Eleven loose snap domes in a keypad must stay centred through years of pressing; this layer keeps them there. Each dome is 12 mm across on four legs, 0.45 high and 0.08 thick, and stands in a 12.5 mm opening of a spacer 0.15 thick. Its middle must travel 0.37 mm freely, and a 3 mm dot on it touches the key above.

Measured from the display window's middle, x forward, the switches are at (±66, ±115.5), (−44, ±115.5), (±66, ±93.5) and (66, ±69.5). The one at (66, 69.5) has no dome: an 8 mm contact pill comes down there from above to the circuit.

The layer lies in a housing recess of 165.6 × 261.6. It has to clear a raised land of 104.6 × 169.5 centred at (−2.26, 1.49), and 19 mm collars at (−3, ±107). Height available, between the spacer and the adhesive of the film above: 0.05 mm. Quantity: 1,500 a year.

The domes need holding by their feet only, so I use polyester film with adhesive underneath, 0.05 mm thick together, with a round hole over each middle.

The holes are 10.5 mm, which laps the ends of the legs by 0.75 mm. At that radius the dome's top is only about 0.17 mm above the circuit, against 0.15 for the spacer, so the film lies almost flat. A smaller hole would ride up the dome and hinder its snap. The same hole serves the pill, with 1.25 mm clear all round.

A steel-rule die cuts it. The outline, 164.4 × 260.4 mm, leaves 0.6 mm to the recess on each side, and the collar holes are 19.8 mm. I make the central opening 105.4 × 173.3 mm and symmetric across y, although the land is off centre. The pattern is then the same seen from either face, so the die can cut it either way up.

The part in FreeCAD (millimetres):

```python
"""Dome retainer."""

import FreeCAD as App
import Part
from FreeCAD import Vector

DISPLAY = (100, 164.9)
DISPLAY_AT = (-2.26, 1.49)  # the outline's middle from the active area's middle
POCKET_PLAY = 0.3
POCKET_WALL = 2
KEYPAD = (165, 261)
KEYPAD_R = 1.5
RETAINER_T = 0.05
KEY_PITCH = 22
KEY_X, KEY_Y, THIRD_KEY_Y = 66, 115.5, 69.5
KEY_GROUPS = [[(x, s * y) for x, y in group] for group in (
    [(-KEY_X + KEY_PITCH, KEY_Y), (-KEY_X, KEY_Y), (-KEY_X, KEY_Y - KEY_PITCH)],
    [(KEY_X, KEY_Y), (KEY_X, KEY_Y - KEY_PITCH), (KEY_X, THIRD_KEY_Y)]) for s in (-1, 1)]
KEYS = [key for group in KEY_GROUPS for key in group]
DOME_D = 12
DOME_LAP = 0.75  # the retainer holds only the ends of a dome's legs
KNOBS = [(-3, -107), (-3, 107)]
DAM_D = 19
DAM_PLAY = 0.4


def grown(size, margin):
    return size[0] + 2 * margin, size[1] + 2 * margin


def rounded_plate(size, radius, thickness):
    x, y = size[0] / 2, size[1] / 2
    cx, cy = x - radius, y - radius
    up = Vector(0, 0, 1)
    outline = Part.Wire([
        Part.makeLine(Vector(-cx, -y, 0), Vector(cx, -y, 0)),
        Part.makeCircle(radius, Vector(cx, -cy, 0), up, 270, 360),
        Part.makeLine(Vector(x, -cy, 0), Vector(x, cy, 0)),
        Part.makeCircle(radius, Vector(cx, cy, 0), up, 0, 90),
        Part.makeLine(Vector(cx, y, 0), Vector(-cx, y, 0)),
        Part.makeCircle(radius, Vector(-cx, cy, 0), up, 90, 180),
        Part.makeLine(Vector(-x, cy, 0), Vector(-x, -cy, 0)),
        Part.makeCircle(radius, Vector(-cx, -cy, 0), up, 180, 270),
    ])
    return Part.Face(outline).extrude(Vector(0, 0, thickness))


def inner_layer(thickness):
    """The keypad's hidden layers: they pass round the display and the collars under the knobs."""
    # symmetric, so that a layer may lie either side up
    window = rounded_plate(
        grown((DISPLAY[0], DISPLAY[1] + 2 * DISPLAY_AT[1]), POCKET_PLAY + POCKET_WALL + 0.4), 3.9, thickness
    ).translated(Vector(DISPLAY_AT[0], 0, 0))
    collars = [Part.makeCylinder(DAM_D / 2 + DAM_PLAY, thickness, Vector(x, y, 0)) for x, y in KNOBS]
    return rounded_plate(grown(KEYPAD, -0.3), KEYPAD_R, thickness).cut([window] + collars)


domes = [Part.makeCylinder(DOME_D / 2 - DOME_LAP, RETAINER_T, Vector(x, y, 0)) for x, y in KEYS]
retainer = inner_layer(RETAINER_T).cut(domes)

result = retainer
Part.show(result)
```
